This piece is the rear part of a toy car's side frame and carries the car's body; the same piece must serve left and right. Measure from its middle shaft, in the plane where it overlaps the next frame piece. Shafts of 3.8 mm turn at 0 and 17 mm to either side, and 4 mm pegs fit 6 mm above them. The kit's other builds need one more such peg hole at each end, 11 mm from the middle at the shafts' height, in the inner half only. The next piece overlaps it on the outside at one end: it is 2.2 mm thick there, reaches from 3.7 mm below the shafts to 9.7 mm above, and begins 13.1 mm from the middle. The body's side lies 2.7 mm inside the plane. Its two pegs, 4.9 mm thick and 4.95 mm long with a 5.7 mm rim, stand 17 mm to either side and 18 mm up. A child pushes the body in from above by hand. It weighs 0.6 N with all it carries, and the car is lifted by it. We need 400,000 a year.

The body must snap in and out by hand many times, so the bracket needs springy forks. ABS, injection moulded, gives them in one piece with the frame. The tool parts at the plane of the overlap, so the half laps need no slides. Both ends have the lap, which lets one piece serve both sides.

Each fork seats the 4.9 mm peg in a round bed. Its lips leave 4.2 mm, so each springs 0.35 mm as the peg passes. They close 31° above the peg's centre and draw it home. Behind a 1 mm outer skin the slot runs on to 5.3 mm below the peg's centre, which gives the prongs length to bend.

The forks are thickened inward to 2.6 mm from the plane, so they centre the body with 0.1 mm to spare. Shaft holes are 4.0 mm, for 0.2 mm of play. Two shallow pockets core the middle from the inside.

CAD program (build123d, mm):

```python
"""Bracket. Carries the body in two forks that snap over its pegs; y is the height above the floor, z = 0 the plane of the laps."""

import math
from build123d import *

HOLE = 4.0  # every peg hole
PAIR = 6.0  # between the two holes of a pair
PITCH = 17.0  # from pair to pair along the rails, and so from shaft to shaft
SLIP = 0.1  # by which a fork's pocket runs up past the peg's centre, into the slot
LEAD = 0.3  # lead-in chamfer
DEEP_DRAFT = 0.6  # degrees, on the forks' slots and the pockets below them
RIM_R = 17.0
TYRE_CORD = 3.5
AXLE_Z = RIM_R + TYRE_CORD
RAIL_H, RAIL_T, RAIL_END = 13.4, 4.4, 3.9
LAP_GAP = 0.05  # a lap butts before it can prise its peg out
LAP = RAIL_T / 2
RAIL_Y = 25.1  # the plane of the half laps
BRACKET_TOP, FORK_TOP = 32.7, 42.7
FORK_SKIN, FORK_FLOOR = 1.0, 33.2  # behind its outer skin a fork's slot runs on down, so that the prongs spring there
FORK_LIP_ANGLE, FORK_LIP_W = 31, 1.3  # the lips close over the peg so far above its centre, and draw it home
PEG_HEAD_D = 4.9
BODY_Y = 22.4
FORK_Z = 38.5


def polar(r, degrees, about=(0, 0)):
    return (about[0] + r * math.cos(math.radians(degrees)), about[1] + r * math.sin(math.radians(degrees)))


def turned(profile):
    """A body of revolution about Z from its (radius, z) corners."""
    with BuildPart() as body:
        with BuildSketch(Plane.XZ):
            Polygon(*profile, align=None)
        revolve(axis=Axis.Z)
    return body.part


def bore(d, z0, z1, lead0=LEAD, lead1=LEAD):
    """A hole from z0 up to z1, with a lead-in at either mouth."""
    r = d / 2
    low = [(r + lead0, z0), (r, z0 + lead0)] if lead0 else [(r, z0)]
    high = [(r, z1 - lead1), (r + lead1, z1)] if lead1 else [(r, z1)]
    return turned([(0, z0), *low, *high, (0, z1)])


bottom, end = AXLE_Z + PAIR / 2 - RAIL_H / 2, PITCH + RAIL_END
lap_x, lap_top = PITCH - RAIL_END - LAP_GAP, bottom + RAIL_H + LAP_GAP
inner, r = RAIL_Y - BODY_Y - 0.1, PEG_HEAD_D / 2
forks, lip = [(s * PITCH, FORK_Z) for s in (1, -1)], polar(r, FORK_LIP_ANGLE)
slot, prong = r + 0.08, FORK_TOP - FORK_Z
with BuildSketch() as outline:
    Polygon((0, bottom), (end, bottom), (end, FORK_TOP), (PITCH - RAIL_END, FORK_TOP), (PITCH - RAIL_END, BRACKET_TOP), (0, BRACKET_TOP), align=None)
    mirror(about=Plane.YZ)
    fillet([v for v in outline.vertices() if abs(v.X) > 1], 0.6)
with BuildPart() as bracket:
    with BuildSketch():  # the outer half, less the laps for the rails
        add(outline.sketch)
        for s in (1, -1):
            Polygon(*[(s * x, y) for x, y in ((lap_x - PAIR + 0.6, bottom), (end, bottom), (end, lap_top), (lap_x, lap_top), (lap_x, lap_top - PAIR), (lap_x - PAIR + 0.6, lap_top - PAIR))],
                    align=None, mode=Mode.SUBTRACT)
    extrude(amount=LAP)
    fillet(bracket.faces().sort_by(Axis.Z)[-1].edges(), 0.4)
    extrude(outline.sketch, amount=-LAP)
    with BuildSketch():  # fork pads that centre the body
        add(outline.sketch)
        with Locations((0, BRACKET_TOP + 1)):
            Rectangle(4 * end, RAIL_H, align=(Align.CENTER, Align.MIN), mode=Mode.INTERSECT)
    extrude(amount=-inner)
    with Locations(*forks):  # the peg's seat, and the slot above it with a lead-in
        add(bore(PEG_HEAD_D, -inner, LAP, 0, 0), mode=Mode.SUBTRACT)
    with BuildSketch(Plane.XY.offset(LAP)), Locations(*forks):
        Polygon(*[(s * x, y) for s in (1, -1) for x, y in ((slot, 0), (slot, prong - 0.8), (slot + 2 * LEAD, prong + 0.8))[::s]], align=None)
    extrude(amount=-inner - LAP, taper=DEEP_DRAFT, mode=Mode.SUBTRACT)
    with BuildSketch(Plane.XY.offset(-inner)) as pockets:
        with Locations(*[(x, FORK_FLOOR) for x, _ in forks]):
            Rectangle(2 * slot, FORK_Z + SLIP - FORK_FLOOR, align=(Align.CENTER, Align.MIN))
        fillet(pockets.vertices().group_by(Axis.Y)[0], 0.8)
    extrude(amount=inner + LAP - FORK_SKIN, taper=DEEP_DRAFT, mode=Mode.SUBTRACT)
    with BuildSketch(Plane.XY.offset(-inner)), Locations(*forks):
        for s in (1, -1):
            Polygon(*[(s * x, y) for x, y in ((r + 0.2, 0.3), (lip[0], 0.3), (lip[0], lip[1] + 0.3), (r + 0.2, prong - 0.8))[::-s]], align=None)
        Circle(r, mode=Mode.SUBTRACT)
    extrude(amount=FORK_LIP_W)
    with BuildSketch(Plane.XY.offset(-LAP)):  # cored from the inside
        with Locations((7.8, 28.2), (-7.8, 28.2)):
            RectangleRounded(8.4, 6.0, 1.0)
    extrude(amount=LAP - 1.0, mode=Mode.SUBTRACT)
    with Locations((0, AXLE_Z), (0, AXLE_Z + PAIR)):
        add(bore(HOLE, -LAP, LAP), mode=Mode.SUBTRACT)
    with Locations(*[(s * x, y) for s in (1, -1) for x, y in ((PITCH, AXLE_Z), (PITCH, AXLE_Z + PAIR), (PITCH - PAIR, AXLE_Z))]):
        add(bore(HOLE, -LAP, 0, lead1=0), mode=Mode.SUBTRACT)

result = bracket.part
```
